On a laboratory syringe pump, a touch display sits in a window of the sloping metal front. The gap round its glass has to be closed against spills, and the fixings beside it hidden. Design the piece that does this. Positions are from the display's centre, in mm.

- The front is flat for 110 to each side, 52 up and 50 down.
- Window 107.5 x 69; glass 105.5 x 67, lying 1 below the front's face.
- A foam tape, sticky on both faces, fills that step: 105 x 66.5 outside, 96 x 55 inside.
- The picture, within 96 x 55, is touched directly on the glass.
- Four flush fixings, 4.2 across, at ±61 across and ±33 up and down.
- A lamp with a 6.4 rim, standing 1 proud, at 91 right and 21 up.
- Wiped often with 70% ethanol; fingers press with about 1 N.
- Yearly need: 1,000. There is no money for moulds.

A gap 1 mm wide runs round the glass, and liquid must not pass it. A flat film stuck to the front and to the foam tape bridges it, so I die-cut the piece from opaque 0.25 mm PET; a clear film would show the fixings. That needs a simple cutting die and no mould. PET itself stands 70% ethanol; the glued edge is still to be tested with it.

The opening is 96 x 55 mm, the same as the inside of the tape. The film therefore lies on the tape's full width, 4.5 mm at the sides and 5.75 mm above and below, and leaves the picture free to touch.

The outline is 198 x 82 mm, centred 3 mm above the display. It covers all four fixings, with at least 2.9 mm of film beyond them, and takes in the lamp. The lamp's hole is 7 mm, 0.3 mm clear round its rim, so the film lies flat beside it.

The outer corners have a 6 mm radius, because sharp ones would catch the cloth and lift.

CAD program (build123d, mm):

```python
"""Overlay. The origin is on the front's face, 1 mm above the display's centre; x runs right, y up the slope."""

from build123d import *

SCREEN_V = -1
PICTURE = (96, 55)
PICTURE_R = 2
OVERLAY, OVERLAY_V, OVERLAY_R, FILM = (198, 82), 2, 6, 0.25
LAMP = (91, 20)
LAMP_CLEAR = 7

with BuildPart() as overlay:
    with BuildSketch():
        with Locations((0, OVERLAY_V)):
            RectangleRounded(*OVERLAY, OVERLAY_R)
        with Locations((0, SCREEN_V)):
            RectangleRounded(*PICTURE, PICTURE_R, mode=Mode.SUBTRACT)
        with Locations(LAMP):
            Circle(LAMP_CLEAR / 2, mode=Mode.SUBTRACT)
    extrude(amount=FILM)

result = overlay.part
```
